- Carries a servo motor in front of a grease-filled reducer, centres it and keeps the grease in. One design must serve two joints of a robot arm: 600 a year.
- Motor, from its flange face: spigot Ø110 × 6, four M8 on a 145 circle, 11 kg, peak torque 26 N m.
- A Ø35 sleeve on the motor's shaft runs in a 35 × 52 × 7 lip seal.
- Joint A: the plate is centred in a Ø176 bore and screwed up from the grease side.
- Joint B: it drops from the motor side into a loose Ø176.1 recess, 11 deep, and is centred by a Ø134 bore, at least 5 deep, beyond it.
- Both housings have four M6 threads on a 158 circle, 10° clockwise of the middles of the square motor's sides, seen from the motor.
- Between motor flange and reducer there are 40 mm at joint A and 64 at B.
- The motor must sit true to the reducer within hundredths of a millimetre.

Everything that matters here is round and concentric, so the plate is turned. Rim, motor recess, seal seat and O-ring groove come from one chucking; the pilot is then cut in jaws bored to the rim. I use 42CrMo4 bar.

The plate is 16 mm thick. The motor's recess takes 6.5, the seal's seat 7.5 and a lip that backs the seal the last 2. Both the Ø176 rim and a Ø134 × 5 pilot are made 0.02 under size, so either can do the centring and one plate fits both joints.

An O-ring in the rim seals the housing. The M8 threads are blind, 10 deep, because grease lies behind them. The M6 holes go right through, so screws can enter from either side. Grease reaches these holes at both joints, so each screw needs a bonded seal under its head. Four M5 threads in the motor side serve to pull the plate out of its tight seat at joint B.

The part in FreeCAD (millimetres):

```python
"""Large motor plate."""

import math
import FreeCAD as App
import Part
from FreeCAD import Vector

LEAD_IN = 0.5
REGISTER = 0.02  # play of the three spigots that centre a main motor on its reducer
PITCH = {3: 0.5, 4: 0.7, 5: 0.8, 6: 1, 8: 1.25, 10: 1.5, 12: 1.75, 14: 2}
CLEAR = {3: 3.4, 4: 4.5, 5: 5.5, 6: 6.6, 8: 9, 10: 11, 12: 13, 14: 15.5, 16: 18}
O_RING_GROOVE = (2, 3.4)
LARGE_MOTOR = {"spigot": 110, "spigot_h": 6, "circle": 145, "screw": 8}
MOTOR_PLATE_T = 16
LARGE_PLATE_D = 176
PLATE_RIM = 9
PLATE_O_RING_Z = 11.5
PLATE_SCREW_ANGLE, PULLER_ANGLE, PLATE_PILOT = 10, -5, (134, 5)
INPUT_SEAL = (35, 52, 7)
Z = Vector(0, 0, 1)


def polar(r, angle):
    return r * math.cos(math.radians(angle)), r * math.sin(math.radians(angle))


def ring(d, count, start=0.0):
    return [polar(d / 2, start + 360 * k / count) for k in range(count)]


def plate_holes(d):
    return ring(d - 2 * PLATE_RIM, 4, PLATE_SCREW_ANGLE)


def rod(d, start, end, at):
    """Round holes along Z, from one level to another."""
    return [Part.makeCylinder(d / 2, end - start, Vector(x, y, start), Z) for x, y in at]


def tap(d, depth, at):
    """Threaded holes from the motor's side, with the tap drill's run-out below the thread."""
    return rod(d, 0, depth, at) + rod(tap_drill(d), depth, depth + 2 * PITCH[d], at)


def tap_drill(d):
    return round(d - PITCH[d] + 0.01, 1)


def motor_plate_shape(d, motor):
    """At joint A the rim centres it; at joint B the pilot does, in a bore that is cut with the reducer's seat."""
    rim_r, pilot_r = (d - REGISTER) / 2, (PLATE_PILOT[0] - REGISTER) / 2
    spigot_r, seal_r = motor["spigot"] / 2, INPUT_SEAL[1] / 2
    lip_r = seal_r - 4
    recess = motor["spigot_h"] + 0.5
    lip_z = MOTOR_PLATE_T - 2
    top = MOTOR_PLATE_T + PLATE_PILOT[1]
    groove_r = d / 2 - O_RING_GROOVE[0]
    groove_low = PLATE_O_RING_Z - O_RING_GROOVE[1] / 2
    groove_high = PLATE_O_RING_Z + O_RING_GROOVE[1] / 2

    # radius and height, with a lead-in on each edge that stands out
    outside = [
        (rim_r - LEAD_IN, 0),
        (rim_r, LEAD_IN),
        (rim_r, groove_low),
        (groove_r, groove_low),
        (groove_r, groove_high),
        (rim_r, groove_high),
        (rim_r, MOTOR_PLATE_T - LEAD_IN),
        (rim_r - LEAD_IN, MOTOR_PLATE_T),
        (pilot_r, MOTOR_PLATE_T),
        (pilot_r, top - LEAD_IN),
        (pilot_r - LEAD_IN, top),
    ]
    bore = [
        (spigot_r + LEAD_IN, 0),
        (spigot_r, LEAD_IN),
        (spigot_r, recess),
        (seal_r + LEAD_IN, recess),
        (seal_r, recess + LEAD_IN),
        (seal_r, lip_z),
        (lip_r + LEAD_IN, lip_z),
        (lip_r, lip_z + LEAD_IN),
        (lip_r, top - LEAD_IN),
        (lip_r + LEAD_IN, top),
    ]
    points = [Vector(r, 0, z) for r, z in bore + outside[::-1]]
    profile = Part.Face(Part.makePolygon(points + points[:1]))
    return profile.revolve(Vector(0, 0, 0), Z, 360)


def motor_plate_features(d, motor):
    """The threads are blind, as the grease lies behind the plate."""
    motor_screws = tap(motor["screw"], 10, ring(motor["circle"], 4, 45))
    puller_holes = tap(5, 6, ring(d - 2 * PLATE_RIM, 4, PULLER_ANGLE))
    plate_screws = rod(CLEAR[6], 0, MOTOR_PLATE_T, plate_holes(d))
    return motor_screws + puller_holes + plate_screws


shape = motor_plate_shape(LARGE_PLATE_D, LARGE_MOTOR)
features = motor_plate_features(LARGE_PLATE_D, LARGE_MOTOR)

result = shape.cut(features)
Part.show(result)
```
